Lumps of hardened concrete end up between the rails of a travelling printing robot. This part hangs under the front frame tube, near the middle of the track, and knocks over whatever stands too tall in its path. The tube's flat underside is 380 mm above the ground and 120 mm wide, measured along the track. The tube is of S355, with a 5 mm wall and corners rounded to 10 mm. Anything higher than 180 mm must be hit, while anything below 150 mm must pass. If a lump is stuck fast, the travel drive can push with 12 kN before it stops. Ten are needed a year.

The worst case is a stuck lump at the very tip, so this is a short cantilever under 12 kN. A plate cut from S355, standing across the direction of travel, is strong enough itself, but the tube's wall isn't, so a pad lies between them.

Fin and pad together reach 210 mm down, to 170 mm above the ground. The fin itself is 190 mm deep, so at its weld the moment is 12,000 × 190 = 2.28 kN·m. A root 170 mm wide and 20 mm thick has a section modulus of 11,300 mm³, so the stress is 201 MPa, against a yield of 345 MPa at this thickness. At 15 mm thick it would be 358 MPa, just past the 355 MPa at which so thin a plate yields, and the fin would start to bend.

The tube's wall is the weak spot. At its underside the moment is 12,000 × 210 = 2.52 kN·m. Each millimetre of a root welded straight to it would bring in 14,800 N·mm, and a 5 mm wall that bends on both sides of the plate is fully yielded at about 4,400. The steel past the plate's ends helps, but not enough to count on: a stuck lump would push the underside in. So the pad, also of S355, is 200 mm long across the track, 100 mm wide and 20 mm thick, and is welded to the tube all round. It covers the flat of the underside from corner to corner, and takes the moment to the tube's side walls at 189 MPa at most. Fillets with a throat of 5 mm along both faces of the fin join it to the pad, and carry 134 MPa.

The width shrinks with the moment, to 36 mm at the tip. Halfway down the stress is still 166 MPa, so little steel is idle. After cutting, both plates are tumbled to take off their sharp edges, and then welded together.

The part in CadQuery (millimetres):

```python
"""Striker. The fin under the frame's front, which clears the track of lumps, and its pad. It is drawn lying flat: y = 0 is the pad's top, which is welded to the tube, -y points down and z forward along the track."""

import cadquery as cq

PAD = (200, 20, 100)  # across the track, thick, and along the track: the flat of the tube's underside

striker = (
    cq.Workplane("XY")
    .polyline([(0, -PAD[1]), (0, -210), (36, -210), (170, -PAD[1])])
    .close()
    .extrude(20)
)
pad = cq.Workplane("XY").box(*PAD).translate((85, -PAD[1] / 2, -20))  # z = -20 is the tube's middle

result = striker.union(pad)
```
